Two cranks that must stay parallel ride up and down on this plate. Datum: its rear face, midway between the crank axes; x right, z up (mm).

- Geared motor on the rear at x −90: 22 mm pilot, 2.5 long; four M4 threads, 9 deep, at ±12.4 in x and z.
- Bearing housing on the rear at x +90: 22 mm pilot, 3 long; M4 screws on the same pattern enter from behind, reaching 5 past the rear face. It must shift ±0.6 in x to tension a belt.
- Crank pulleys begin 9 in front of the rear face, with a hub 22 across and 7.5 long; the 61 mm flange follows.
- Rod bushes on the rear, 42 × 70, at x ±145; M5 threads at ±15.25, ±25 from their middles.
- Lifting lug on the rear, M5 threads at (±14, 28).
- An M8 switch passes through at (28, 0). Another senses the top edge at x 60, z 40.

Peak crank torque is 4 N m; the carriage weighs 45 N. 120 a year.

The pulleys leave less than 9 mm, so I take 8 mm 6061-T6 flat bar. It is 336 mm long, just past the bushes' outer edges, and 80 mm high, which puts its top edge where the switch looks for it.

The rear face keeps the crank axes parallel, as motor and housing are both drawn flat against it; their short pilots only place them. Both pilot seats are cut in one set-up, so that the axes lie level. The left is a round 22.02 mm bore. The right is a slot of the same height, 1.2 mm longer, so the housing can slide to tension the belt and cannot rise or fall.

The motor's screws enter from the front and are countersunk. The pulley's hub, 1 mm away, turns inside their circle, and its flange runs 8.5 mm away, so button heads, 2.2 mm high, would clear too. The housing's screws come from behind into M4 threads in the plate. At 4 N m each motor screw, 17.5 mm from the axis, takes 57 N. Ten 5.5 mm holes serve bushes and lug, and an 8.3 mm hole takes the switch. The plate is anodised.

CAD program (CadQuery, mm):

```python
"""Carriage plate. The right crank's pilot lies in a short slot, along which the belt is tightened.

The origin lies on the front face and y runs to the rear, so the brief's datum face is at y = 8.
"""

import cadquery as cq

SIDES = (1, -1)
CLEAR = {3: 3.4, 4: 4.5, 5: 5.5}
SINK = {3: 6.8, 4: 9, 5: 11.2}  # ISO 10642 heads
FIT = 0.02
BELT_PITCH = 3
CRANK_BELT = 180
CRANK_X = CRANK_BELT * BELT_PITCH / 2 / 3
LIFT_Y = 64
LIFT_RODS = [(s * 145, LIFT_Y) for s in SIDES]
PILOT_D = 22
GEARBOX_PCD = 35
CARRIAGE = (336, 80)
CARRIAGE_T = 8
GEARBOX_HOLES = [(s * GEARBOX_PCD / 8 ** 0.5, t * GEARBOX_PCD / 8 ** 0.5) for s in SIDES for t in SIDES]
LIFT_BUSH_HOLES = [(s * 15.25, t * 25) for s in SIDES for t in SIDES]
LIFT_LUG_Z = 28
LIFT_LUG_SCREW_X = (-14, 14)
DISC_FLAG_R = 66
SWITCH_D = 8
DIP_SWITCH_X = CRANK_X - DISC_FLAG_R + SWITCH_D / 2
BELT_SET = 0.6

CARRIAGE_PILOTS = [(s * CRANK_X, 0) for s in (-1, 1)]
CARRIAGE_SUNK, CARRIAGE_TAPPED = [[(middle + x, z) for x, z in GEARBOX_HOLES] for middle, _ in CARRIAGE_PILOTS]
CARRIAGE_BOLTS = [(rod_x + x, z) for rod_x, _ in LIFT_RODS for x, z in LIFT_BUSH_HOLES] + [(x, LIFT_LUG_Z) for x in LIFT_LUG_SCREW_X]

plate = (
    cq.Workplane("XZ")
    .rect(*CARRIAGE)
    .extrude(-CARRIAGE_T)
    .pushPoints(CARRIAGE_PILOTS[:1])
    .hole(PILOT_D + FIT)
    .pushPoints(CARRIAGE_PILOTS[1:])
    .slot2D(PILOT_D + FIT + 2 * BELT_SET, PILOT_D + FIT)
    .cutBlind(-CARRIAGE_T)
    .pushPoints(CARRIAGE_TAPPED)
    .hole(4)
    .pushPoints(CARRIAGE_SUNK)
    .cskHole(CLEAR[4], SINK[4], 90)
    .pushPoints(CARRIAGE_BOLTS)
    .hole(CLEAR[5])
    .pushPoints([(DIP_SWITCH_X, 0)])
    .hole(SWITCH_D + 0.3)
)

result = plate
```
